A bell crank passes the control lever's motion to a spreader's gate. Its arm is 2.5 mm steel sheet; you are designing the hub that the arm is welded to.

The hub turns on a fixed 8 mm pin between two plastic lugs 26.6 mm apart. Measured from midway between the lugs, the arm's middle plane is 10.25 mm along the pin. The hole in the arm will be cut to suit your part.

At worst a rod pushes or pulls with 236 N at 75 mm radius and a link answers with 400 N at 53 mm. The link runs askew, so up to 240 N of its force acts along the pin. The crank rocks through 35 degrees by hand, in wet salt, without grease. We make 20,000 a year.

The skewed link tries to cock the arm on its pin: 240 N x 53 mm is 12.7 N m. The bare 2.5 mm sheet would have to resist that over its own thickness, with some 5 kN at each edge. A hub that fills the space between the lugs brings it down to about 490 N at each end. I make it 26 mm long, which leaves 0.3 mm at either side.

It is sawn from 12 x 2 mm S355 tube, which welds readily to the sheet arm and needs no turning. Its bore starts at the pin's own 8 mm. Once the arm is welded on, it is drilled through to 8.2 mm, which also clears any distortion from the weld, and the whole crank is then zinc plated.

The part in FreeCAD (millimetres):

```python
"""Crank tube."""

import FreeCAD as App
import Part
from FreeCAD import Vector

CRANK_D = 12
CRANK_L = 26
CRANK_PIN = 8


def half_tube(z):
    base = Vector(0, 0, z)
    outer = Part.makeCylinder(CRANK_D / 2, CRANK_L / 2, base)
    bore = Part.makeCylinder((CRANK_PIN + 0.2) / 2, CRANK_L / 2, base)
    return outer.cut(bore)


result = half_tube(0).fuse(half_tube(-CRANK_L / 2))
Part.show(result)
```
